The toy robot needs a left arm that a child can pose, with a bent elbow and a hand. Elbow and fingers need not move.

Datum: the centre of the shoulder pin, x outward, z up the arm, front −y. The pin is 1.4 mm thick and runs along y. The arm turns on it inside a slot in a domed shoulder piece of 4.75 mm radius. The slot is 2.2 mm wide at the pin and 0.1 mm narrower at its inner end, 4.8 mm inside the pin.

A 4 × 1 mm O-ring round the pin must rub on the slot's rear face, squeezed to about 0.8 mm, to hold the pose. Expect some 24 mN m of friction. The arm must lift from hanging to level and beyond without striking the dome. The hand must stay within 30 mm of the pin, to clear the floor.

It will be pulled, twisted and dropped by children. 200,000 a year.

Nothing below the shoulder has to move, so upper arm, elbow, forearm and hand are one injection moulding, in a polyamide with 50% glass. The elbow is sculpted, with a bend of 39°.

A tongue of 4.7 mm radius continues the dome's shape inside the slot. It is 2.1 mm thick at the pin and thins by 0.6° a side inward and outward, which suits the slot while the arm hangs. When the arm is level, the tongue's top has turned to the slot's inner end, which is 2.1 mm wide, and a top still 2.1 mm thick would bind there. So the top half also thins by 0.6° a side upward from the pin, to 2.0 mm at its tip, which leaves 0.05 mm of play a side. Its pin hole is 1.52 mm, so it turns freely and the friction comes from the O-ring. The ring's groove is 0.7 mm deep in the rear face and leaves 1.4 mm of tongue behind it.

The upper arm starts 4.85 mm from the pin, just outside the dome, and so clears it as the arm lifts. The fingertips reach about 27 mm.

Forearm and upper arm are cored out from the inner side, which faces the body. This thins the side walls to roughly 1 to 2 mm and leaves the outer face whole.

The neck between tongue and upper arm decides the material, for it must bear a hard twist about the arm's length. It measures 4.4 × 2.05 mm, and in ABS, which yields in shear at about 24 MPa, it would give way at about 0.19 N m, where toys are commonly tested with 0.34 N m. A glass-filled plastic is stronger but breaks before it yields right through, so there the peak stress counts, at the middle of the neck's broad sides: about 74 MPa in that test. PA66 with 50% glass bears about 90 MPa in shear when dry, but only about 65 MPa once it has taken up moisture from the air. So the arm is made of a partly aromatic polyamide, PA66 + PA6I/X, with 50% glass, which still bears about 85 MPa when moist. That leaves little in hand, so the first mouldings must be twisted with 0.34 N m, moist, before the material is settled. So much glass wears the mould, which for 200,000 a year must be of hardened steel.

The part in FreeCAD (millimetres):

```python
"""Left arm, moulded in PA66 + PA6I/X with 50% glass: its neck is too thin for ABS."""

import math
import FreeCAD as App
import Part
from FreeCAD import Vector

SIDES = -1, 1
DRAFT, RIB_DRAFT = 1, 0.6  # degrees
LEAN, RIB_LEAN = (math.tan(math.radians(angle)) for angle in (DRAFT, RIB_DRAFT))
GAP = 0.1  # clearance to the dome and its slot
FAR = 30  # reaches beyond the arm
KNUCKLE_D = 9.5
KNUCKLE_SLOT = 2.2
PIN_D = 1.4
PIN_PLAY = 0.12
RING_BORE, RING_CORD, RING_ROOM, RING_GROOVE = 4, 1, 0.8, 1.4
RING_FLOOR = KNUCKLE_SLOT / 2 + GAP / 2 - RING_ROOM
ELBOW_Z, ELBOW_BEND, ELBOW_D = -9, 39, 5.2  # the elbow is sculpted: upper arm, forearm and hand are one moulding
ARM_SPLIT, UPPER_X, UPPER_W, FOREARM_X = 3.3, (0.2, 4.8), 4.4, (0.9, 6.6)
FOREARM = [(1.9, 2.9), (7.6, 4.9), (14.6, 4)]  # along the forearm from the elbow, half width
FINGER_D, FINGER_PITCH, FINGER_BEND, FINGER_TIP, FINGER_CURL = 2.6, 2.7, 16.2, 17.4, 1.1


def bore(start, end, d):
    way = end - start
    return Part.makeCylinder(d / 2, way.Length, start, way)


def turned(points, plane):
    """A profile of (r, z), revolved about the plane's z axis."""
    profile = Part.makePolygon([Vector(r, 0, z) for r, z in points + points[:1]])
    solid = Part.Face(profile).revolve(Vector(0, 0, 0), Vector(0, 0, 1), 360)
    return solid.transformed(plane.toMatrix())


def rounded(x, centres, radius):
    """A profile across x, rounded about its corner centres of (y, z), which run counterclockwise."""
    corners = [Vector(x, y, z) for y, z in centres]
    edges = []
    for i, corner in enumerate(corners):
        following = corners[(i + 1) % len(corners)]
        before = (corner - corners[i - 1]).normalize()
        after = (following - corner).normalize()
        start = corner + before.cross(Vector(1, 0, 0)) * radius
        middle = corner + (before - after).normalize() * radius
        side = after.cross(Vector(1, 0, 0)) * radius
        edges.append(Part.Arc(start, middle, corner + side).toShape())
        edges.append(Part.LineSegment(corner + side, following + side).toShape())
    return Part.Wire(edges)


def forearm_plane(x):
    """Plane across the arm's thickness, at the elbow, with its own x down the forearm."""
    bend = math.radians(ELBOW_BEND)
    x_dir = Vector(0, -math.sin(bend), -math.cos(bend))
    y_dir = Vector(0, math.cos(bend), -math.sin(bend))
    return App.Placement(Vector(x, 0, ELBOW_Z), App.Rotation(x_dir, y_dir, Vector(1, 0, 0), "ZXY"))


def forearm_outline(x, inset, corner):
    (root, a), (middle, b), (wrist, c) = FOREARM
    start = root + inset
    crest = Vector(middle, b - inset, 0)
    end = Vector(wrist + 0.5 - inset, 0, 0)
    wrist_corner = Vector(wrist - inset, c - inset * 0.9, 0)
    side_circle = Part.Circle(Vector(start, a - inset * 0.7, 0), crest, wrist_corner)
    end_circle = Part.Circle(Vector(wrist_corner.x, -wrist_corner.y, 0), end, wrist_corner)
    side_centre, end_centre = side_circle.Center, end_circle.Center
    side_r, end_r = side_circle.Radius - corner, end_circle.Radius - corner

    # centres of the corner fillets, at the root and at the wrist
    u = start + corner
    first = Vector(u, side_centre.y + math.sqrt(side_r**2 - (u - side_centre.x)**2), 0)
    way = end_centre - side_centre
    along = (side_r**2 - end_r**2 + way.Length**2) / (2 * way.Length)
    way.normalize()
    last = side_centre + way * along + Vector(way.y, -way.x, 0) * math.sqrt(side_r**2 - along**2)

    def fillet_middle(centre, p, q):
        return centre + (p + q - centre * 2).normalize() * corner

    p1 = Vector(start, first.y, 0)
    p2 = first + (first - side_centre).normalize() * corner
    p3 = last + (last - side_centre).normalize() * corner
    p4 = last + (last - end_centre).normalize() * corner
    half = [(p1, fillet_middle(first, p1, p2), p2), (p2, crest, p3), (p3, fillet_middle(last, p3, p4), p4)]
    other = [[Vector(p.x, -p.y, 0) for p in reversed(arc)] for arc in reversed(half)]
    arcs = half + [(p4, end, other[0][0])] + other
    edges = [Part.Arc(*arc).toShape() for arc in arcs]
    edges.append(Part.LineSegment(other[-1][-1], p1).toShape())
    return Part.Wire(edges).transformed(forearm_plane(x).toMatrix())


def arm_pockets():
    """The arm is cored out from its inner side."""
    forearm = Part.makeLoft([forearm_outline(x, inset, 0.5) for x, inset in ((FOREARM_X[0] - 1, 0.95), (ARM_SPLIT + 0.5, 1.15), (FOREARM_X[1] - 1.4, 2))], True, True)
    start, depth = UPPER_X[0] - 1, UPPER_X[1] - UPPER_X[0] - 0.3
    reach = (4.4 - 2.3) / 2
    centres = [(0, ELBOW_Z + 0.9 - reach), (0, ELBOW_Z + 0.9 + reach)]
    slot = Part.makeLoft([rounded(start, centres, 2.3 / 2), rounded(start + depth, centres, 2.3 / 2 - depth * LEAN)], True, True)
    return forearm.fuse(slot)


r, (inner, outer) = KNUCKLE_D / 2 - 0.05, FOREARM_X

# tongue
tongue = Part.makeSphere(r).rotated(Vector(0, 0, 0), Vector(1, 0, 0), 90)
web = [(0, 0), (0, -r - 1), (UPPER_X[1] - 0.3, -r - 1), (r - 0.6, -1.6), (0, 0)]
web = Part.Face(Part.makePolygon([Vector(x, -KNUCKLE_SLOT, z) for x, z in web]))
tongue = tongue.fuse(web.extrude(Vector(0, 2 * KNUCKLE_SLOT, 0)))
sections = []
for z in (-2 * r, 0, 2 * r):  # the top half thins upward too, as it turns to the slot's inner end when the arm is level
    points = [Vector(x, s * (KNUCKLE_SLOT / 2 - GAP / 2 - (abs(x) + max(z, 0)) * RIB_LEAN), z) for s in SIDES for x in (s * -6, 0, s * 6)]
    sections.append(Part.makePolygon(points + points[:1]))
tongue = tongue.common(Part.makeLoft(sections, True, True)).removeSplitter()

# upper arm
y = UPPER_W / 2 - 0.4
top = -KNUCKLE_D / 2 - GAP - 0.4
bottom = ELBOW_Z - GAP + 0.4
centres = [(-y, bottom), (y, bottom), (y, top), (-y, top)]
halves = [Part.makeLoft([rounded(ARM_SPLIT, centres, 0.4), rounded(x, centres, 0.4 - abs(x - ARM_SPLIT) * LEAN)], True, True) for x in UPPER_X]
elbow = turned([(0, UPPER_X[0] + GAP), (ELBOW_D / 2 - 0.4, UPPER_X[0] + GAP), (ELBOW_D / 2 - GAP, UPPER_X[0] + 0.5), (ELBOW_D / 2, ARM_SPLIT), (ELBOW_D / 2 - GAP, outer - 1.4), (ELBOW_D / 2 - 0.5, outer - 1),
                (1.6, outer - 0.9), (1.4, outer - 0.3), (0, outer - GAP)], forearm_plane(0))
upper = halves[0].fuse(halves[1]).fuse(elbow).removeSplitter()

# forearm
arm = Part.makeLoft([forearm_outline(x, inset, 1.1) for x, inset in ((inner, 0.15), (ARM_SPLIT, 0))], True, True)
arm = arm.fuse(Part.makeLoft([forearm_outline(x, inset, corner) for x, inset, corner in ((ARM_SPLIT, 0, 1.1), (outer - 2, 0.15, 1.1), (outer - 0.9, 0.6, 1), (outer - 0.25, 1.3, 0.9), (outer, 2.1, 0.7))], True, False, False, 8))

# the armour plate, with two grooves
base = [Vector(u, v, 0) for u, v in ((4.6, -1.9), (8.5, -3.1), (11.8, 0), (8.5, 3.1), (4.6, 1.9))]
inset = 1.9 * math.tan(math.radians(28))
face = []
for i, p in enumerate(base):
    before = (p - base[i - 1]).normalize()
    after = (base[(i + 1) % len(base)] - p).normalize()
    face.append(p + (after - before) * (inset / before.cross(after).Length) + Vector(0, 0, 1.9))
plate = Part.makeLoft([Part.makePolygon(points + points[:1]) for points in (base, face)], True, True)
arm = arm.fuse(plate.transformed(forearm_plane(outer - 0.6).toMatrix()))
for u in (6.7, 8.4):
    groove = Part.makeBox(0.5, FAR, 1, Vector(u - 0.25, -FAR / 2, 0))
    arm = arm.cut(groove.transformed(forearm_plane(outer + 0.8).toMatrix()))

hand = forearm_plane(ARM_SPLIT)
for k in (-1, 0, 1):
    out = 0.5 * (k == 0)
    root, joint, tip = [hand.multVec(Vector(*p)) for p in ((FOREARM[2][0] - 1.2, k * FINGER_PITCH * 0.95, 0.3), (FINGER_BEND + out - 0.6, k * FINGER_PITCH, 0.3), (FINGER_TIP + out, k * FINGER_PITCH, 0.3 - FINGER_CURL))]
    arm = arm.fuse([bore(root, joint, FINGER_D - 0.2), bore(joint, tip, FINGER_D - 0.4)])
    arm = arm.fuse(Part.makeSphere(FINGER_D / 2, joint))
    arm = arm.fuse(Part.makeSphere(FINGER_D / 2 - 0.15, tip))

arm = arm.fuse([upper, tongue]).removeSplitter()
arm = arm.cut(arm_pockets())
arm = arm.cut(bore(Vector(0, -FAR, 0), Vector(0, FAR, 0), PIN_D + PIN_PLAY))

# the friction ring's groove
ring_outer, ring_inner = [Part.makeCylinder((RING_BORE + RING_CORD + side * RING_GROOVE) / 2, RING_CORD, Vector(0, RING_FLOOR, 0), Vector(0, 1, 0)) for side in (1, -1)]
arm = arm.cut(ring_outer.cut(ring_inner))

result = arm.removeSplitter()
Part.show(result)
```
